- Swings a toy's leg round: joins the motor shaft to the leg's top pivot, 14 mm off the shaft's axis and parallel to it.
- Datum: x along the shaft from the toy's middle. Gearbox face at 9.4.
- Shaft: 5.4 diameter, 3.6 over two flats; flats from x 10.4 to its end at 18.3. Push fit by hand, no screw.
- A fixed plate stands at x 19.4 to 22.4, its top edge 6 below the axis. The crank is fitted over it, then mustn't creep off in use.
- Pivot: 5 mm screw, free to turn, with 3 mm of material from x 37.95 to 40.95. Head 8.5 diameter by 5 on the inside, spacer 7 diameter outside.
- The leg starts at x 47. More than 20 below the axis, keep outside x 34.
- While building, a thin rubber band across both cranks keeps them in step.
- Stall torque 0.147 N m. 40,000 a year.

The pivot lies 20 mm beyond the shaft's end, so the crank is a tube with an arm. At 40,000 a year I mould it in ABS; the mould opens along the shaft, with split slides between flange and arm.

The socket drafts by 0.5° from 5.6 by 3.8, close to the shaft at its floor. Four crush ribs press 0.15 on the diameter, so moulding scatter doesn't loosen the fit.

The tube is 10 across and clears the plate by 1 mm. A flange of 18, at x 15 to 18, hangs 3 mm behind the plate's top edge and stops the crank creeping off. To get it on, the back is cut flat 4.3 from the axis: with the crank pointing up, it passes 1.7 above the plate, and there it relies on the ribs.

The arm is 20 wide and 3 thick at the 5.4 pivot hole. A rim 7.5 wide and 2.5 thick stiffens it and leaves pockets for screw head and spacer. A groove 1 mm deep across the arm keeps the band in place.

The model, in FreeCAD:

```python
"""Crank."""

import math
import FreeCAD as App
import Part
from FreeCAD import Vector

PLY = 3
THROW = 14                          # from the shaft's axis to the pivot
PIVOT_HOLE = 5.4
SPACER_L = 6
SPACER_PLAY = 0.2                   # end play at the pivot's spacer
BODY_W = 57.5                       # between the sides
SHAFT_D, SHAFT_AF, SHAFT_L, FLAT_L = 5.4, 3.6, 36.6, 7.9
HUB_X, TUBE_D, BACK = 9.8, 10, 4.3
FLANGE_X, FLANGE_D, FLANGE_T = 15, 18, 3
ARM_W, RIM_W, RIM_T, RIM_DROP = 20, 7.5, 2.5, 4
POCKET_DROP, ROOF_ANGLE = 9.3, 3    # top of the pocket for the screw head, below the flange and crowned for the mould
GROOVE_Z, GROOVE_W, GROOVE_DEEP = 0.8, 2.6, 1   # takes the band that keeps the cranks in step while building
SOCKET_D, SOCKET_AF, SOCKET_END = 5.6, 3.8, 18.6        # at its mouth, for the TT motor's 5.4 x 3.6 double flat
SOCKET_DRAFT = 0.5                  # leaves 0.05 of play at the floor
RIB_D, RIB_ANGLE, RIB_PRESS = 0.8, 22, 0.15             # four crush ribs grip the shaft, so much under its diameter
MOUTH_D, MOUTH_ANGLE = 6.4, 35      # lead-in of the socket
CORE_D, CORE_END = 5.1, 37.5        # the socket runs on as a core
DRAFT, BLEND = 1, 0.6
SIDE_X = BODY_W / 2
LINK_X = SIDE_X + PLY + SPACER_L + SPACER_PLAY
LEG_X = LINK_X + PLY + SPACER_L + SPACER_PLAY
RIM_STEP = (RIM_W - PLY) / 2


def on_yz(shape, x):
    """Stand a shape drawn in XY on the YZ plane at x: its x runs along Y, its y along Z."""
    place = App.Placement(Vector(x, 0, 0), App.Rotation(Vector(1, 1, 1), 120))
    return shape.transformed(place.toMatrix())


def polygon(points):
    return Part.makePolygon(points + points[:1])


def drafted(radius, length, angle):
    """A round boss that narrows by angle along its length."""
    return Part.makeCone(radius, radius - length * math.tan(math.radians(angle)), length)


def double_flat(d, across, z=0):
    r, y = d / 2, across / 2
    x = math.sqrt(r ** 2 - y ** 2)
    return Part.Wire([
        Part.LineSegment(Vector(-x, -y, z), Vector(x, -y, z)).toShape(),
        Part.Arc(Vector(x, -y, z), Vector(r, 0, z), Vector(x, y, z)).toShape(),
        Part.LineSegment(Vector(x, y, z), Vector(-x, y, z)).toShape(),
        Part.Arc(Vector(-x, y, z), Vector(-r, 0, z), Vector(-x, -y, z)).toShape(),
    ])


def drafted_flat(d, across, length, angle):
    """A double flat that narrows by angle along its length."""
    inset = length * math.tan(math.radians(angle))
    return Part.makeLoft([double_flat(d, across), double_flat(d - 2 * inset, across - 2 * inset, length)], True, True)


def arm_outline(width, top):
    """A U round the crank pin that reaches so far past the shaft."""
    r = width / 2
    bow = Part.Arc(Vector(-r, -THROW, 0), Vector(0, -THROW - r, 0), Vector(r, -THROW, 0)).toShape()
    sides = Part.makePolygon([Vector(r, -THROW, 0), Vector(r, top, 0), Vector(-r, top, 0), Vector(-r, -THROW, 0)])
    return Part.Face(Part.Wire([bow] + sides.Edges))


def roof(top, angle):
    """All above a ridge at that height, whose sides fall away by angle."""
    fall = ARM_W * math.tan(math.radians(angle))
    return Part.Face(polygon([Vector(-ARM_W, top - fall, 0), Vector(0, top, 0), Vector(ARM_W, top - fall, 0),
                              Vector(ARM_W, ARM_W, 0), Vector(-ARM_W, ARM_W, 0)]))


def inner_pocket():
    """Room for the screw head: a convex D that lies wholly below the flange."""
    r = ARM_W / 2 - RIM_T
    corner = -POCKET_DROP - r * math.tan(math.radians(ROOF_ANGLE))
    bow = Part.Arc(Vector(-r, -THROW, 0), Vector(0, -THROW - r, 0), Vector(r, -THROW, 0)).toShape()
    top = Part.makePolygon([Vector(r, -THROW, 0), Vector(r, corner, 0), Vector(0, -POCKET_DROP, 0),
                            Vector(-r, corner, 0), Vector(-r, -THROW, 0)])
    pocket = Part.Face(Part.Wire([bow] + top.Edges)).extrude(Vector(0, 0, RIM_W))
    corners = [e for e in pocket.Edges if abs(e.CenterOfMass.y - corner) < 0.01]
    return pocket.makeFillet(RIM_T / 2, corners)


def before_flange():
    """All that lies on the gearbox's side of the flange's outer face, which is drafted from the middle."""
    face, reach = FLANGE_X + FLANGE_T, 2 * ARM_W
    fall = reach * math.tan(math.radians(DRAFT))
    low = -2 * reach
    outline = polygon([Vector(0, -reach, low), Vector(face - fall, -reach, low), Vector(face, 0, low),
                       Vector(face - fall, reach, low), Vector(0, reach, low)])
    return Part.Face(outline).extrude(Vector(0, 0, 4 * reach))


def outer_room():
    """All that lies outside the arm: beyond its face and rim, in its pocket and in the band groove."""
    face, rim, far = LINK_X + PLY, LINK_X + PLY + RIM_STEP, 2 * LEG_X
    floor, flare = face - GROOVE_DEEP, GROOVE_DEEP / 3
    low, high = GROOVE_Z - GROOVE_W / 2, GROOVE_Z + GROOVE_W / 2
    side = ARM_W * 0.75
    points = [(face, TUBE_D), (face, high), (floor, high - flare), (floor, low + flare), (face, low), (face, RIM_STEP - RIM_DROP),
              (rim, -RIM_DROP), (rim, -THROW - ARM_W), (far, -THROW - ARM_W), (far, TUBE_D)]
    room = Part.Face(polygon([Vector(x, -side, z) for x, z in points])).extrude(Vector(0, 2 * side, 0))
    pocket = on_yz(arm_outline(ARM_W - 2 * RIM_T, TUBE_D), face).extrude(Vector(RIM_W, 0, 0))
    rounded = [e for e in pocket.Edges if e.BoundBox.XMax < face + 0.01 and e.CenterOfMass.z < TUBE_D - 0.01]
    return room.fuse(pocket.makeFillet(BLEND, rounded)).removeSplitter()


inner, tip = LINK_X, -THROW - ARM_W
shoulder = SHAFT_L / 2 - FLAT_L


def arm_section(y):
    """The arm's section at y, whose inner side draws back from the parting plane."""
    inset = abs(y) * math.tan(math.radians(DRAFT))
    drop = inset * math.tan(math.radians(22.5))     # the step between arm and rim slopes at 45 degrees
    points = [(inner + inset, TUBE_D), (inner + inset, RIM_STEP - RIM_DROP - drop), (inner - RIM_STEP + inset, -RIM_DROP - drop),
              (inner - RIM_STEP + inset, tip), (LEG_X, tip), (LEG_X, TUBE_D)]
    return polygon([Vector(x, y, z) for x, z in points])


# arm with its rim and band groove; its inner side is drafted from the parting plane
half = ARM_W / 2 + 1
arm = Part.makeLoft([arm_section(-half), arm_section(0), arm_section(half)], True, True)
arm = arm.common(on_yz(arm_outline(ARM_W, TUBE_D), 0).extrude(Vector(2 * LEG_X, 0, 0)))
arm = arm.cut(outer_room())
arm = arm.cut(on_yz(inner_pocket(), inner - RIM_W))

# tube and flange, which runs behind the fixed plate, and the flat back of arm, tube and flange
flange_r = FLANGE_D / 2
flange = Part.makeCone(flange_r - FLANGE_T * math.tan(math.radians(DRAFT)), flange_r, FLANGE_T)
flange = on_yz(flange, FLANGE_X).common(before_flange())
tube = on_yz(Part.makeCylinder(TUBE_D / 2, inner + 1 - FLANGE_X), FLANGE_X)
hub_l = FLANGE_X - HUB_X
hub = on_yz(Part.makeCone(TUBE_D / 2 - hub_l * math.tan(math.radians(DRAFT)), TUBE_D / 2, hub_l), HUB_X)
crank = arm.multiFuse([flange, tube, hub])

blended = []
for e in crank.Edges:
    if e.CenterOfMass.x > HUB_X + 1 and not isinstance(e.Curve, Part.Line):
        middle = e.valueAt((e.FirstParameter + e.LastParameter) / 2)
        if abs(math.hypot(middle.y, middle.z) - TUBE_D / 2) < 0.01:
            blended.append(e)
crank = crank.makeFillet(BLEND, blended)

crank = crank.cut(on_yz(roof(BACK, DRAFT), 0).extrude(Vector(LEG_X, 0, 0)))
slope = Vector(-math.cos(math.radians(DRAFT)), 0, -math.sin(math.radians(DRAFT)))
crank = crank.cut(on_yz(roof(BACK, DRAFT), FLANGE_X + FLANGE_T).extrude(slope * FLANGE_X))

# socket with its lead-in, core and pin hole
crank = crank.cut(on_yz(drafted(MOUTH_D / 2, shoulder - HUB_X, MOUTH_ANGLE), HUB_X))
socket = drafted_flat(SOCKET_D, SOCKET_AF, SOCKET_END - HUB_X, SOCKET_DRAFT)
rib_r = (SHAFT_D - RIB_PRESS + RIB_D) / 2
for angle in (-RIB_ANGLE, RIB_ANGLE, 180 - RIB_ANGLE, 180 + RIB_ANGLE):
    a = math.radians(angle)
    socket = socket.cut(Part.makeCylinder(RIB_D / 2, SOCKET_END - HUB_X, Vector(rib_r * math.cos(a), rib_r * math.sin(a), 0)))
crank = crank.cut(on_yz(socket, HUB_X))
crank = crank.cut(on_yz(drafted_flat(CORE_D, SHAFT_AF, CORE_END - SOCKET_END, DRAFT), SOCKET_END))
crank = crank.cut(Part.makeCylinder(PIVOT_HOLE / 2, PLY, Vector(inner, 0, -THROW), Vector(1, 0, 0)))

result = crank
Part.show(result)
```
